This is the outward half of a walking toy robot's right leg, 60,000 a year; it meets the inner half on the leg's mid-plane, and heights are from the hip axis. It swings 8° each way on a 6 mm hip rod, whose 8.6 mm end cap starts 9.2 mm out, and carries the foot on a 4 mm pin 141 mm down, between bosses of the foot that start 17.5 mm to each side, and inside a foot opening 19.6 mm to the side; on the mid-plane lie a drive lever, 3 × 14 mm, at the top and an 8 mm link 22 mm behind the axes. Four 2.6 mm screws come from the inner half, 15, 39.5, 93 and 127 mm down and 0, 15, 9.4 and 2 mm forward, the first through the lever; a knee cap has 3 mm pegs 57 and 77 mm down, a thigh trim has them on the seam 9 and 22 mm down, and a fall puts 564 N on the leg.

The leg is a styled shell that must also hold two bearings in line, so I mould it in ABS, 1.8 mm thick, and spray it silver. Parting it on the mid-plane puts hip and ankle bores, screw bosses and the knee cap's holes along the pull. The thigh trim's pegs sit on the seam, so each half has half a hole and no slide is needed.

The bores are 0.1 mm over their pins, for play here makes the robot lean. Each has a straight land of 3.2 mm behind its chamfer, then opens by its draft. In a fall half the load, 282 N, bears on 3.2 × 4 mm at the ankle: 22 MPa.

Below the shin the shell is cut to a tongue 15 mm wide round the ankle bore, with ribs behind it. The shin's guard and drum are round about the ankle, so the gap to the foot stays even as the leg swings. The top screw's boss passes through the lever and ties it to the leg.

The model, in CadQuery:

```python
"""Right leg outer.

The hip axis is at z = 175 and the seam at x = 0; forward is -Y, and the finished half lies on the -X side.
"""

import math
import cadquery as cq

WALL = 1.8
DRAFT = 1.5  # outer walls, degrees
CORE_DRAFT = 0.6  # ribs, bosses and bores
SEAM = 0.1  # between pieces that lie on each other
FAR = 90  # runs right through a half shell
PEG_HOLE = 3.1
PILOT_D = 2.05
BOSS_D = 5.2
REGISTER = 0.8  # a boss enters the end of its well
HIP_D = 6
PIVOT_D = 4
CLOSE_FIT = 0.1  # play in the bores that keep the robot upright
LEAD_IN = 0.3  # chamfer at a bore's mouth
HIP_Z = 175
KNEE_Z = 108
ANKLE_Z = 34
THIGH_TOP, THIGH_BAND = 185.5, 2.6
THIGH = ((116, -23.5, 29.5, 14.2, 0.86), (128, -23, 30.5, 16.4, 0.8), (145, -22, 31.5, 17.7, 0.74), (164, -19.5, 31.5, 16.3, 0.74),
         (THIGH_TOP, -15.5, 30.5, 11.9, 0.84))
SHIN = ((40, -13.5, 29, 14.5, 0.8), (52, -15.5, 29.5, 17.3, 0.8), (64, -16, 30, 18.5, 0.79), (80, -15.5, 30.5, 17.6, 0.78), (104, -15, 29.5, 16.5, 0.78))
KNEE_R = 19
KNEE_W = 21
KNEE_STRAP = [(-21, 122), (-23, 102, 20), (-19.5, 88.5, 2), (-6, 88.5), (-6, 122)]
BACK_STRAP = [(6, 96), (32, 96, 2), (33.5, 110, 30), (32.5, 123, 2), (6, 123)]  # the link passes the knee in it
STRAP_W = 7.6
SHIN_ARCH, ARCH_H = [(13.4, 44), (13.1, 67, 15), (5.5, 77, 9), (0, 77.6)], 2.6  # raised on the shin
SHIN_GUARD = [(40.5, 0), (39.9, 4.6, 9), (36.3, 9.2, 9), (29, 11.6, 12), (0, 12.2)]  # radius, x
ANKLE_DRUM = [(36, 0), (35.5, 10, 6), (30.5, 15.6, 6), (20, 17, 30), (0, 17.2)]
ANKLE_CUT = [(-50, 55), (-13, 50, 3), (-7.5, 40, 3), (-7.5, 27.5, 6.5), (7.5, 27.5, 6.5), (7.5, 42, 3), (50, 42.5), (50, -10), (-50, -10)]
ANKLE_RIBS = [(-7.9, -5.9, 47), (-1.8, -0.6, 46.5), (5.9, 7.9, 56)]  # from y, to y, top
LEG_SCREWS = [(0, 160, 13.5), (-15, 135.5, 9.5), (-9.4, 82, 10.5), (-2, 48, 14.5)]  # y, z, pilot depth
HIP_CAP_X = 9
HIP_CAP_D = 8.6
CAP_PEG = 10  # the knee cap has two pegs, this far above and below the centre
THIGH_TRIM_PEGS = (153, 166)
LEVER_T = 3
LEVER_W = 14
X, Y, Z = cq.Vector(1, 0, 0), cq.Vector(0, 1, 0), cq.Vector(0, 0, 1)
SIDE, FRONT = "YZ", "XZ"  # levels run along +X and along -Y


def tan(degrees):
    return math.tan(math.radians(degrees))


def both(half):
    """The corners of a symmetric outline from those of its +x half, listed upward."""
    return [*half, *((-c[0], *c[1:]) for c in reversed(half) if c[0])]


def oblong(x0, x1, y0, y1, r=0):
    return [(x0, y0, r), (x1, y0, r), (x1, y1, r), (x0, y1, r)]


def outline(corners, inset=0.0, plane="XY", level=0.0):
    """A closed wire with rounded corners, set in all round by inset."""
    points = [cq.Vector(*c[:2]) for c in corners]
    hand = math.copysign(1, sum(a.cross(b).z for a, b in zip(points, points[1:] + points[:1])))
    wire = cq.Workplane(plane).workplane(offset=level)
    for k, (corner, here) in enumerate(zip(corners, points)):
        come, go = (here - points[k - 1]).normalized(), (points[(k + 1) % len(points)] - here).normalized()
        here = here + Z.cross(come + go) * (hand * inset / (1 + come.dot(go)))
        bend = math.atan2(come.cross(go).z, come.dot(go))
        r = max(corner[2] - inset * hand * math.copysign(1, bend), 0.3) if corner[2:] and corner[2] else 0
        reach, sag = r * math.tan(abs(bend) / 2), r / math.cos(bend / 2) - r
        start = here - come * reach
        wire = wire.lineTo(start.x, start.y) if k else wire.moveTo(start.x, start.y)
        if r:
            wire = wire.threePointArc(here + (go - come).normalized() * sag, here + go * reach)
    return wire.close()


def stack(levels, plane="XY"):
    """A ruled loft through (level, corners, inset)."""
    return cq.Solid.makeLoft([outline(corners, inset, plane, level).val() for level, corners, inset in levels], True)


def slab(corners, start, end, plane="XY", draft=CORE_DRAFT, inset=0.0):
    """An outline extruded from one level to another; it narrows by the draft."""
    if draft:
        return stack([(start, corners, inset), (end, corners, inset + abs(end - start) * tan(draft))], plane)
    return outline(corners, inset, plane, start).extrude(end - start).val()


def rod(at, way, d, length, draft=CORE_DRAFT):
    """A round post or bore of diameter d at its start; it narrows by the draft."""
    if draft:
        return cq.Solid.makeCone(d / 2, d / 2 - length * tan(draft), length, at, way)
    return cq.Solid.makeCylinder(d / 2, length, at, way)


def turned(profile, at, way):
    """A body of revolution from corners (radius, height); way is level."""
    return outline(profile, plane=cq.Plane(at, Z, Z.cross(way))).revolve(360, (0, 0, 0), (0, 1, 0)).val()


def group(shapes):
    return cq.Workplane().newObject(shapes)


def span_at(marks, s):
    """The index of the span between rising marks in which s lies."""
    return min(max(sum(m <= s for m in marks) - 1, 0), len(marks) - 2)


def faired(rows, steps=240):
    """Close rows on smooth curves that pass through the given ones and never overshoot them."""
    spans = [math.hypot(b[0] - a[0], max(abs(v - u) for u, v in zip(a[1:4], b[1:4]))) for a, b in zip(rows, rows[1:])]
    rates = [[(v - u) / h for u, v in zip(a, b)] for a, b, h in zip(rows, rows[1:], spans)]
    slopes = [rates[0], *([2 * p * q / (p + q) if p * q > 0 else 0 for p, q in zip(a, b)] for a, b in zip(rates, rates[1:])), rates[-1]]
    marks, out = [0], []
    for h in spans:
        marks.append(marks[-1] + h)
    for i in range(steps + 1):
        s = marks[-1] * i / steps
        k = span_at(marks, s)
        t, h = (s - marks[k]) / spans[k], spans[k]
        out.append([(1 + 2 * t) * (1 - t) ** 2 * a + t * (1 - t) ** 2 * h * p + t * t * (3 - 2 * t) * b + t * t * (t - 1) * h * q
                    for a, b, p, q in zip(rows[k], rows[k + 1], slopes[k], slopes[k + 1])])
    return out


def section(z, y0, y1, width, full, lean, kink=2):
    """One section of a skin, on the +x side. Fullness 0.55 is an ellipse and 0.9 nearly square."""
    mid, edge = (y0 + y1) / 2, full * width * tan(kink)
    front = [(0, y0), (full * width, y0 + edge), (width, mid + full * (y0 - mid)), (width, mid)]
    back = [(width, mid), (width, mid + full * (y1 - mid)), (full * width, y1 - edge), (0, y1)]
    edges = [cq.Edge.makeBezier([cq.Vector(x, y, z + lean * x) for x, y in c]) for c in (front, back)]
    return cq.Wire.assembleEdges([*edges, cq.Edge.makeLine(cq.Vector(0, y1, z), cq.Vector(0, y0, z))])


def skin(rows, wall=0.0, count=11):
    """Half a sculpted body lofted along Z, or the room that is left inside it by a wall.
    The ends have draft away from x = 0."""
    rows = [(*r, 0)[:6] for r in rows]
    for k, way in ((0, 1), (-1, -1)):
        rows[k] = (*rows[k][:5], way * tan(DRAFT))
    fine = faired(rows)
    heights, sections = [r[0] for r in fine], []
    ends = []
    for z in (heights[0] + wall, heights[-1] - wall):
        k = span_at(heights, z)
        ends.append(k + (z - heights[k]) / (heights[k + 1] - heights[k]))
    first, last = ends
    for i in range(count):
        s = first + (last - first) * i / (count - 1)
        k = min(max(int(s), 0), len(fine) - 2)
        a, b = fine[k], fine[k + 1]
        row = [u + (v - u) * (s - k) for u, v in zip(a, b)]
        for n, way in ((1, 1), (2, -1), (3, -1)):
            row[n] += way * wall * min(math.hypot(1, (b[n] - a[n]) / (b[0] - a[0])), 3.5)
        sections.append(section(*row))
    return cq.Solid.makeLoft(sections)


def boss(at, way, length=FAR):
    return rod(at, way, BOSS_D, length, -CORE_DRAFT)


def pilot(at, way, depth):
    return rod(at, way, PILOT_D, depth, 0.55)


def bore(at, way, d, length, land=2.5):
    """A bearing bore: a straight land at its start, then opening by the draft."""
    return turned([(0, 0), (d / 2, 0), (d / 2, land), (d / 2 + (length - land) * tan(CORE_DRAFT), length), (0, length)], at, way)


def lead_in(at, way, d):
    """The chamfer at the mouth of a bore that runs along way."""
    return turned([(0, 0), (d / 2 + LEAD_IN, 0), (d / 2 - LEAD_IN, 2 * LEAD_IN), (0, 2 * LEAD_IN)], at, way)


def ankle_round(profile, wall):
    return turned([(0, 0), *((r and r - wall, x and x - wall, *(c - wall for c in rest)) for r, x, *rest in profile)], Z * ANKLE_Z, X)


def leg_skin(wall=0.0):
    knee = turned([(0, 0), (KNEE_R - wall, 0), (KNEE_R - 0.5 - wall, KNEE_W - wall, 0.8), (0, KNEE_W - wall)], Z * KNEE_Z, X)
    straps = [stack([(0, side, wall), (STRAP_W - 0.8 - wall, side, wall + 0.3), (STRAP_W - wall, side, wall + 1.1)], SIDE) for side in (KNEE_STRAP, BACK_STRAP)]
    body = (
        cq.Workplane(obj=skin(tuple((z, y0 - ARCH_H, *rest) for z, y0, *rest in SHIN), wall))
        .intersect(slab(both(SHIN_ARCH), 0, 30, FRONT, 0, wall))
        .union(ankle_round(SHIN_GUARD, wall))
        .intersect(slab(oblong(-FAR, -4, ANKLE_Z + 8, KNEE_Z), 0, FAR, SIDE, 0))
        .union(group([ankle_round(ANKLE_DRUM, wall), skin(SHIN, wall), skin(THIGH, wall), knee, *straps]))
    )
    if wall < 1:
        # band round the top
        band = cq.Workplane(obj=skin(THIGH, wall - 0.5)).intersect(
            slab(oblong(-FAR, FAR, THIGH_TOP - THIGH_BAND + wall, THIGH_TOP + 0.2 - wall), 0, FAR, SIDE))
        body = body.union(band)
    return body


def leg_half():
    """The outer half of a leg, built on the +x side. The screws go in from the inner side."""
    hip, ankle = Z * HIP_Z, Z * ANKLE_Z
    lever = LEVER_T / 2 + SEAM
    pegs = [cq.Vector(KNEE_W, 0, KNEE_Z + s * CAP_PEG) for s in (1, -1)]
    feet = [cq.Vector(0, y, z) for y, z, _ in LEG_SCREWS]
    tips = [foot - X * REGISTER for foot in feet]
    feet[0], tips[0] = feet[0] + X * lever, tips[0] - X * lever  # this screw also passes through the hip lever

    room = (
        leg_skin(WALL)
        .cut(group([rod(hip + X * lever, X, HIP_D + 3.4, FAR, -CORE_DRAFT), rod(ankle + X * 8, X, PIVOT_D + 3.4, FAR, -CORE_DRAFT),
                    *(rod(at - X * 4.5, X, 5.6, 5, -CORE_DRAFT) for at in pegs)]))
        .cut(group([boss(foot, X) for foot in feet]))
        .cut(group([slab(oblong(y0, y1, ANKLE_Z - 6, top), 9.5, FAR, SIDE, -0.5) for y0, y1, top in ANKLE_RIBS]))
        .cut(rod(hip + X * (HIP_CAP_X - WALL), X, HIP_CAP_D + 3.4, FAR, -CORE_DRAFT))
    )
    half = (
        leg_skin()
        .cut(room)
        .union(group([rod(feet[0], -X, BOSS_D, 2 * lever + REGISTER, DRAFT), *(rod(foot, -X, BOSS_D, REGISTER, 0) for foot in feet[1:])]))
        .cut(group([pilot(tip, X, depth + REGISTER) for tip, (_, _, depth) in zip(tips, LEG_SCREWS)]))
        .cut(rod(hip + X * HIP_CAP_X, X, HIP_CAP_D + 0.4, 9, -DRAFT))
    )
    for at, land, d in ((hip, HIP_CAP_X, HIP_D), (ankle, ANKLE_DRUM[-1][1], PIVOT_D)):
        half = half.cut(group([bore(at + X * land, -X, d + CLOSE_FIT, land, 3.5), lead_in(at + X * land, -X, d + CLOSE_FIT)]))
    return (
        half.cut(group([bore(at, -X, PEG_HOLE, 5) for at in pegs]))
        .cut(group([rod(cq.Vector(0, -10, z), -Y, PEG_HOLE, 15, 0) for z in THIGH_TRIM_PEGS]))
        .cut(slab(oblong(-LEVER_W / 2 - SEAM, LEVER_W / 2 + SEAM, THIGH_TOP - 4, THIGH_TOP + 1), 0, lever, SIDE, 0))
        .cut(slab(ANKLE_CUT, 0, 25, SIDE))
    )


piece = leg_half()

result = piece.mirror("YZ")
```
